Both hands push and pull a floor pump by this part. Heights are measured down from its top, on the rod's axis, with the pump closed.
- Rod: 8 mm, M8 thread, tip at 5 mm. A bought M8 nut, 13 mm across flats and 12 mm high, goes with it.
- A rubber buffer, 16 mm across, stops the part at 22.5 mm. Below it are a guide cap, 32 mm across, from 30.5 mm, and a 32 mm barrel from 33 mm.
- Two holes in the barrel, reaching down to 45 mm, must be hidden.
- An oval PP cap, 35.5 x 23 x 3 mm, closes each end for good.
- Push 450 N, pull 100 N, from two palms of about 85 mm each.
- The carton allows 200 mm of width.
- 200,000 a year, at a low price.

Two palms need 170 mm, so I make it 174 mm wide. Polypropylene is cheap, and it welds to the end caps. The nut is moulded in, under 4 mm of roof.

The grips are hollow, with walls from about 2 mm at the sides near the ends to nearly 5 mm at the finger ridges, because solid ones would cool slowly and sink. Even with each hand's 225 N taken as far as 65 mm out, bending at the boss is about 8 MPa, against a yield near 30. Shallow finger scallops run along the underside.

The boss is 38 mm across and 48 mm deep, which hides the barrel's holes. It clears the barrel by only about 0.8 mm a side, and the loaded grips try to squeeze it oval. Three 2.5 mm ribs therefore cross it from grip to grip. They end 5 mm above the guide cap and are cut back round the buffer, which needs room to bulge. A 19 mm hub takes the buffer's blow and is cored by two slots.

CAD program (CadQuery, mm):

```python
"""Handle."""

import math
import cadquery as cq

HEIGHT = 550
DRAFT = 1  # degrees; long cores have half of it
PLAY = 0.05
WELD_STOCK, WELD_TRAVEL = 0.25, 1
BARREL_L = 494
BARREL_Z = 23
WALL = 2.5
BOSS_D, BOSS_H, DOME_H, GRIP_END, GRIP_W, GRIP_BLEND = 38, 48, 9.5, 87, 26, 3
GRIP = [(4, -35, -5.5), (28, -35.5, -5.5), (44, -37.5, -5), (56, -38, -3), (68, -38.5, -0.5), (80, -38.5, 0), (92, -38.5, 0)]
SCALLOP, FINGER, FIRST_RIDGE = 2.2, 16, 36  # depth, pitch and start of the finger scallops
GRIP_CORE = [(12, -32.3, -8.2, 19.2), (44, -34, -7.5, 20), (68, -34.9, -3, 21.7), (84, -35.3, -2.6, 22.2)]
HUB_D, RIBS, RIB_PITCH, RIB_DROP = 19, 3, 10, 3  # ribs cross the boss from grip to grip and keep it round; they reach down past the hub, clear of the buffer's bulge
HUB_SLOT = (6, 2)
END_H, END_W, END_Z, END_T = 35.5, 23, -19.5, 3
NUT_AF, TALL_NUT_H, NUT_TOP = 13, 12, -4  # M8 nut to DIN 6330
CAP_T = 2.5
CAP_Z = BARREL_Z + BARREL_L
ROD_D = 8
BUFFER_H = 8


def spin(points):
    """Revolves (radius, height) points about the z axis."""
    return cq.Workplane("XZ").polyline(points).close().revolve(360, (0, 0, 0), (0, 1, 0))


def oval(x, low, high, width):
    """Section across x."""
    return cq.Workplane("YZ", origin=(x, 0, (low + high) / 2)).ellipse(width / 2, (high - low) / 2)


def loft(rows, ruled=False):
    """Solid through the sections of the rows."""
    return cq.Workplane(obj=cq.Solid.makeLoft([oval(*row).val() for row in rows], ruled))


def height_at(line, x):
    """Height of a line that runs along x, found by halving."""
    start, end = 0.0, 1.0
    for _ in range(40):
        middle = (start + end) / 2
        if line.positionAt(middle).x < x:
            start = middle
        else:
            end = middle
    return line.positionAt(start).y


def grip_rows():
    """The grip's rows at quarters of a finger's width, with the scallops in its underside."""
    low, top = [cq.Edge.makeSpline([cq.Vector(row[0], row[k], 0) for row in GRIP]) for k in (1, 2)]
    for x in range(GRIP[0][0] + 4, GRIP[-1][0], FINGER // 4):
        under, over = height_at(low, x), height_at(top, x)
        yield x, under - SCALLOP / 2 * math.cos(2 * math.pi * (x - FIRST_RIDGE) / FINGER) * (x > FIRST_RIDGE - FINGER / 2), over, GRIP_W


def end_oval(depth, grow):
    return oval(GRIP_END - depth, END_Z - END_H / 2 - grow, END_Z + END_H / 2 + grow, END_W + 2 * grow)


r, hub, nut = BOSS_D / 2, CAP_Z + CAP_T + BUFFER_H - HEIGHT, NUT_TOP - TALL_NUT_H
wall, ribs = r - WALL, hub - RIB_DROP

boss = (
    cq.Workplane("XZ")
    .moveTo(0, -BOSS_H)
    .lineTo(r, -BOSS_H)
    .lineTo(r, -DOME_H)
    .ellipseArc(r, DOME_H, 0, 90)
    .close()
    .revolve(360, (0, 0, 0), (0, 1, 0))
)

# hollow, with a guide and a shear step for the end plug
hollow = (
    loft(GRIP_CORE, ruled=True)
    .union(end_oval(END_T, PLAY).extrude(END_T + 1))
    .union(end_oval(END_T + WELD_TRAVEL, -WELD_STOCK).extrude(END_T + 1))
    .cut(boss)
)

# one grip, blended into the boss, then both
handle = (
    boss.union(loft(grip_rows()))
    .edges(cq.selectors.BoxSelector((1, -r, 1 - BOSS_H), (r + 1, r, 0), boundingbox=True))
    .fillet(GRIP_BLEND)
    .intersect(cq.Workplane().box(GRIP_END, 2 * BOSS_D, 4 * BOSS_H, centered=(False, True, True)))
    .cut(hollow)
    .mirror("YZ", union=True)
)

# cored between wall and hub, but for the ribs
core_sketch = (
    cq.Sketch()
    .circle(wall)
    .circle(HUB_D / 2, mode="s")
    .rarray(1, RIB_PITCH, 1, RIBS)
    .rect(BOSS_D, WALL, mode="s")
)
core_top = (
    spin([(0, ribs), (wall + 0.2, ribs), (wall + 0.2, -10.4), (13, -6.3), (9, -4.4), (0, -4.4)])
    .edges(cq.selectors.BoxSelector((-1, -1, -11), (1, 1, -6)))
    .fillet(4)
)
core = (
    cq.Workplane(origin=(0, 0, ribs))
    .placeSketch(core_sketch)
    .extrude(-ribs, taper=DRAFT / 2)
    .edges(cq.selectors.BoxSelector((-r, -r, ribs + 1), (r, r, -1)))
    .fillet(WALL / 4)
    .intersect(core_top)
    .union(spin([(0, hub), (0, -BOSS_H), (r - 1.5, -BOSS_H), (r - 2.1, 1.5 - BOSS_H), (wall + 0.2, ribs), (14.5, ribs), (11.5, hub)]))
)

# under the nut, two slots core the hub along the outer ribs
slots = (
    cq.Workplane(origin=(0, 0, hub))
    .rarray(1, 2 * RIB_PITCH - WALL - HUB_SLOT[1], 1, 2)
    .slot2D(*HUB_SLOT)
    .extrude(nut - 1 - hub, taper=DRAFT)
)

rod_hole = spin([(0, hub), (ROD_D / 2 + 0.3, hub), (ROD_D / 2 + 0.1, nut), (0, nut)])
nut_pocket = (
    cq.Workplane(origin=(0, 0, nut))
    .polygon(6, NUT_AF / math.cos(math.pi / 6))
    .extrude(TALL_NUT_H)
    .intersect(
        spin([
            (0, nut),
            (NUT_AF / 2, nut),
            (NUT_AF / 2 + 1.4, nut + 0.8),
            (NUT_AF / 2 + 1.4, NUT_TOP - 0.8),
            (NUT_AF / 2, NUT_TOP),
            (0, NUT_TOP),
        ])
    )
)

result = handle.cut(core.union(slots)).cut(rod_hole).cut(nut_pocket)
```
